One plain bearing serves four places in a tilting welding table: two trunnions and both ends of a hand-turned worm. 4,000 are needed a year.

- Shaft: 19.90 mm journal, hardened on the worm, soft on the trunnions.
- Seat: 26.00 mm bore, 20 mm deep, open at both ends, in steel, with a 0.5 mm chamfer where the bearing enters.
- The shaft must turn freely with about 0.05 mm of play once the bearing is in place.
- Radial load up to 1.1 kN, at hand speed.
- On the worm, a thrust race of 20 mm bore and 35 mm outside pushes 820 N against the bearing's end; this must reach the housing without shifting the bearing.
- Greased at assembly, then seldom; dusty workshop.

Slow turning, a steady load and rare greasing suit phosphor bronze, which is kind to the soft trunnions. On 20 x 20 mm of projected area, 1.1 kN is only 2.8 MPa.

The outside is 26.05 mm, a 0.05 mm press in the seat. Pressing closes the bore by about as much, so I turn it to 20.00 mm; the 19.90 mm journal then keeps its 0.05 mm of play without reaming in place.

A press fit alone shouldn't carry 820 N of thrust. A 32 mm collar, 2 mm thick, rests on the housing's face and passes the load straight on, at about 4.5 MPa.

Seat, bore and collar are turned in one chucking, which keeps them concentric and square. The piece is then parted off and the collar faced. Chamfers of 0.5 mm lead the bush into its seat and the shaft into the bush.

CAD program (FreeCAD, mm):

```python
"""Bush."""

import FreeCAD as App
import Part
from FreeCAD import Vector

EDGE = 0.5
JOURNAL = 20
BUSH_PRESS = 0.05
BUSH_D, BUSH_LENGTH, BUSH_COLLAR, BUSH_COLLAR_T = 26, 20, 32, 2


def outline(points):
    corners = [Vector(r, 0, z) for r, z in points]
    return Part.Face(Part.makePolygon(corners + corners[:1]))


def contour(steps, inside=False, edge=EDGE):
    """Radius and height along a stepped face (z0, d1, z1, d2, z2, ...), with a chamfer on each outer corner."""
    zs, rs, way, points = steps[::2], [d / 2 for d in steps[1::2]], -1 if inside else 1, []
    for k, r in enumerate(rs):
        for z, other, up in ((zs[k], k - 1, 1), (zs[k + 1], k + 1, -1)):
            rise = way * (r - rs[other]) if 0 <= other < len(rs) else 9
            points += [(r - way * edge, z), (r, z + up * edge)][::up] if rise > 1.5 * edge else [(r, z)]
    return points


def section(outside, inside):
    """The half section of a turned piece."""
    bore = contour(inside, True)[::-1]
    return outline(contour(outside) + bore)


BUSH = (-BUSH_COLLAR_T, BUSH_COLLAR, 0, BUSH_D + BUSH_PRESS, BUSH_LENGTH), (-BUSH_COLLAR_T, JOURNAL, BUSH_LENGTH)

bush = section(*BUSH).revolve(Vector(0, 0, 0), Vector(0, 0, 1), 360)

result = bush
Part.show(result)
```
